A welded table carries a clamping fixture beside a robot, and it needs legs. Each stands between a foot plate whose top is 10 mm above the floor and a table plate whose underside is at 685 mm, and is welded to both. The foot plate has a 14 mm hole under the leg's middle. Two 50 mm square stretchers meet it on neighbouring sides, centred on those sides at 200 mm above the floor, and are welded all round with 4 mm fillets. Fixture, table and workpiece come to about 210 kg over four legs. The table must stay steady when the robot sets parts down, and it is painted after welding. 200 of these a year.

The leg carries 210 × 9.81/4 = 515 N. On a section of about 1,175 mm² that is under half a megapascal, so welding and stiffness choose the size, not strength.

I use square tube, 80 mm with a 4 mm wall, in mild steel S235. Square, because stretchers then butt against flat sides with plain sawn ends. With 8 mm outer corners each side has 64 mm of flat, and a 50 mm stretcher with its two fillets needs 58 mm. The 4 mm wall matches the fillets.

Length is simply 685 − 10 = 675 mm, sawn square at both ends. There are no holes, threads or notches, so all four legs are alike and can go in any corner either way up. The hole in the foot plate lets hot air out while the ends are welded shut. Stock tube needs no tooling.

CAD program (build123d, mm):

```python
"""Table leg. It stands on z = 0, the top of its foot plate, 10 mm above the floor."""

from functools import cache
from build123d import *

TABLE_TOP_Z = 700
TABLE_T = 15
TABLE_LEG = 80
TABLE_LEG_WALL = 4
TABLE_FOOT_T = 10


def spun(profile):
    """A solid of revolution about Z, from (radius, z) corners."""
    with BuildPart() as solid:
        with BuildSketch(Plane.XZ):
            Polygon(*profile, align=None)
        revolve(axis=Axis.Z)
    return solid.part


def drill(holes):
    """Cuts holes with their threads, countersinks and drill points."""
    tools = []
    for h in holes:
        r = (h.tap or h.d) / 2
        mouth = [(h.sink / 2, 0), (r, h.sink / 2 - r)] if h.sink else [(r, 0)]
        thread = [(r, h.thread), (h.d / 2, h.thread)] if h.tap else []
        tools.append(Plane(origin=h.at, z_dir=h.along) * spun([(0, 0), *mouth, *thread, (h.d / 2, h.depth), (0, h.depth + 0.3 * h.d)]))
    add(tools, mode=Mode.SUBTRACT)


TABLE_LEG_L = TABLE_TOP_Z - TABLE_T - TABLE_FOOT_T


@cache
def make_box_tube(size, length, holes=()):
    with BuildPart() as tube:
        with BuildSketch():
            RectangleRounded(size, size, 2 * TABLE_LEG_WALL)
            RectangleRounded(size - 2 * TABLE_LEG_WALL, size - 2 * TABLE_LEG_WALL, TABLE_LEG_WALL, mode=Mode.SUBTRACT)
        extrude(amount=length)
        if holes:
            drill(holes)
    return tube.part


result = make_box_tube(TABLE_LEG, TABLE_LEG_L)
```
